A patrol robot carries its 12 kg battery on a flat chassis plate, and this part keeps the pack down and steadies it sideways. Measured from the plate's top face and the pack's middle, the pack reaches 85 mm to each side and 125 mm to front and rear, and its top lies at 214.9 mm; a foam pad 146 mm across, 76.2 mm along and 3 mm thick goes on top and should be squeezed by about 1 mm. The plate offers four M5 threads, 102 mm to each side and 25 mm before and behind the middle. Jolts lift the pack with up to its own weight, 118 N, and cross slopes push it sideways with 10 N. The pack must slide out to the rear without this part being removed. It is dry there, and 60 are needed a year.

The pack has to leave rearward, so I bridge it from side to side and keep both ends open. That makes a U with two feet, 172 mm wide inside, which leaves 1 mm beside the pack. Its top is 216.9 mm above the plate, so the 3 mm pad has 2 mm to lie in and is squeezed by 1 mm. Slackening the screws frees the pack.

A U this deep does not fit a press brake, so it is bent from flat DC01 strip, then drilled and zinc-plated. The strip is 76.2 mm wide, like the pad, and 1.9 mm thick. With 118 N spread over the pad, the top sees 118 × (172/4 − 146/8) = 2,900 N mm; over a section of 46 mm³ that is 64 MPa, well below yield. The feet reach 112 mm from the middle, and their 5.5 mm holes leave the M5 screws some play.

The part in CadQuery (millimetres):

```python
"""Battery strap."""

import cadquery as cq

THIN, PLATE = 1.9, 4.76
BEND = 2
BRIDGE_Z = 157
BRIDGE_TOP = BRIDGE_Z + PLATE
BATTERY = (170, 250, 210)
PAD = (146, 76.2, 3)
STRAP_SCREW = (102, 25)
BATTERY_Z = BRIDGE_TOP + THIN + PAD[2]
BATTERY_TOP = BATTERY_Z + BATTERY[2]
CLEAR = {3: 3.4, 4: 4.5, 5: 5.5, 6: 6.6, 8: 9}  # ISO 273 clearance holes

STRAP = (BATTERY[0] / 2 + 1, STRAP_SCREW[0] + 10, BATTERY_TOP + PAD[2] - 1 - BRIDGE_TOP)  # leg, edge, top; it squeezes the pad

leg, edge, top = STRAP
under = [(-edge, 0), (-leg, 0), (-leg, top), (leg, top), (leg, 0), (edge, 0)]
over = [
    (edge, THIN),
    (leg + THIN, THIN),
    (leg + THIN, top + THIN),
    (-leg - THIN, top + THIN),
    (-leg - THIN, THIN),
    (-edge, THIN),
]

strap = cq.Workplane("XZ").polyline(under + over).close().extrude(PAD[1] / 2, both=True)

# inside of the bends
strap = (
    strap.edges("|Y")
    .filter(lambda e: abs(e.Center().x) < edge - 1 and THIN / 2 < e.Center().z < top + THIN / 2)
    .fillet(BEND)
)

# outside of the bends
strap = (
    strap.edges("|Y and (<Z or >Z)")
    .filter(lambda e: abs(e.Center().x) < edge - 1)
    .fillet(BEND + THIN)
)

holes = (
    cq.Workplane("XY")
    .rarray(2 * STRAP_SCREW[0], 2 * STRAP_SCREW[1], 2, 2)
    .circle(CLEAR[5] / 2)
    .extrude(THIN)
)

result = strap.cut(holes)
```
